- Joins a servo motor to the gearbox of a press drive, and gives access to the hub that clamps the motor's shaft.
- Datum: gearbox face and shaft axis, z toward the motor.
- Gearbox: spigot 79.97 x 4; eight M5 threads, 12 deep, at (±35, ±51) and (±51, ±35).
- Hub: 40 mm across, turning, ends at z 36. Its 24 mm bore is open down to z -16. Its clamp screw lies at z 24, 16 mm above the axis, reached from the +x side.
- Motor: pilot 110, up to 6 high; four M8 on a circle of 145, on the diagonals; shaft up to 58 long; 55 N m peak.
- On the -x side the press housing comes as near as 67.5 mm to the axis.
- Dust and oil mist; 200 a year.

The length comes from two stacks. The shaft needs 58 - 16 = 42 mm, and the hub with the motor's pilot needs 36 + 6 = 42 mm. I make it 44, with a 7 mm deep pilot recess whose floor stays 1 mm above the hub.

The body is 120 mm square, enough for the M8 threads on the diagonals and still at least 7.5 mm from the housing. With 55 N m to hold, aluminium 6061 is ample. It is milled from a block and left bare, and both centring recesses are circled to size because they line up motor and gearbox.

Through the middle runs a 54 mm bore, 7 mm clear of the hub. The eight M5 screws go in from the motor side, heads sunk 8 mm, just outside the pilot recess, so the motor's flange covers them.

A hole from the side meets the clamp screw. Its mouth is threaded M10, so a set screw closes it against dust.

The model, in CadQuery:

```python
"""Motor adapter."""

import math
import cadquery as cq

PITCH = {3: 0.5, 4: 0.7, 5: 0.8, 6: 1.0, 8: 1.25, 10: 1.5, 12: 1.75}
CORE = {3: 2.5, 4: 3.3, 5: 4.2, 6: 5.0, 8: 6.8, 10: 8.5, 12: 10.2}
CLEAR = {3: 3.4, 4: 4.5, 5: 5.5, 6: 6.6, 8: 9.0}
SINK = {5: 10.0, 6: 11.0, 8: 14.0}
POINT = 0.3  # height of a 118 degree drill point, in diameters
MOUTH = 0.3  # chamfer on tapped and reamed holes
LEAD_IN = 0.8  # chamfer on seats, spigots and bores
GEAR_SPIGOT_D = 80
GEAR_SPIGOT_L = 4
HUB_GAP_D = 54
ADAPTER_W = 120
ADAPTER_L = 44
ADAPTER_R = 10
MOTOR_PILOT_D = 110
MOTOR_PILOT_L = 7
MOTOR_M = 8
MOTOR_TAP = 16
MOTOR_SCREWS = [(72.5, a) for a in (45, 135, 225, 315)]
ADAPTER_SCREWS = [(a * u, b * v) for u, v in ((35, 51), (51, 35)) for a in (-1, 1) for b in (-1, 1)]
ADAPTER_M, ADAPTER_SINK = 5, 8
ACCESS_Z, ACCESS_Y, ACCESS_M, ACCESS_TAP, ACCESS_DEPTH = 24, 16, 10, 12, 44  # reaches the hub's clamp screw


def polar(radius, angle):
    return radius * math.cos(math.radians(angle)), radius * math.sin(math.radians(angle))


def spots(pattern):
    return [polar(*p) for p in pattern]


def drilled(*steps, mouth, point=True):
    """A hole down from the origin, in steps of (diameter, depth), with a chamfered mouth and the drill's point."""
    r = steps[0][0] / 2
    outline = [(0, 0), (r + mouth, 0), (r, -mouth)]
    z = mouth
    for d, to in steps:
        if z != mouth:
            outline.append((d / 2, -z))
        outline.append((d / 2, -to))
        z = to
    tip = z + point * POINT * steps[-1][0]
    outline.append((0, -tip))
    return cq.Workplane("XZ").polyline(outline).close().revolve(360, (0, 0), (0, 1))


def core_depth(size, depth):
    return depth + 2 * PITCH[size]


def tapped(size, depth):
    return drilled((size, depth), (CORE[size], core_depth(size, depth)), mouth=MOUTH)


pilot = drilled((MOTOR_PILOT_D, MOTOR_PILOT_L), (HUB_GAP_D, ADAPTER_L), mouth=0.5, point=False)
motor_tap = tapped(MOTOR_M, MOTOR_TAP).val()
motor_taps = (
    cq.Workplane("XY", origin=(0, 0, ADAPTER_L))
    .pushPoints(spots(MOTOR_SCREWS))
    .eachpoint(lambda loc: motor_tap.moved(loc), True)
)
gear_seat = drilled((GEAR_SPIGOT_D, GEAR_SPIGOT_L + 1), mouth=LEAD_IN, point=False)
access = drilled((ACCESS_M, ACCESS_TAP), (CORE[ACCESS_M], ACCESS_DEPTH), mouth=MOUTH)

adapter = (
    cq.Workplane("XY")
    .box(ADAPTER_W, ADAPTER_W, ADAPTER_L, centered=(True, True, False))
    .edges("|Z")
    .fillet(ADAPTER_R)
    .faces("<Z or >Z")
    .edges()
    .chamfer(0.5)
    .faces(">Z")
    .workplane(origin=(0, 0, ADAPTER_L))
    .pushPoints(ADAPTER_SCREWS)
    .cboreHole(CLEAR[ADAPTER_M], SINK[ADAPTER_M], ADAPTER_SINK)
    .cut(pilot.translate((0, 0, ADAPTER_L)))
    .cut(motor_taps)
    .cut(gear_seat.rotate((0, 0, 0), (1, 0, 0), 180))
    .cut(access.rotate((0, 0, 0), (0, 1, 0), 90).translate((ADAPTER_W / 2, ACCESS_Y, ACCESS_Z)))
)

result = adapter
```
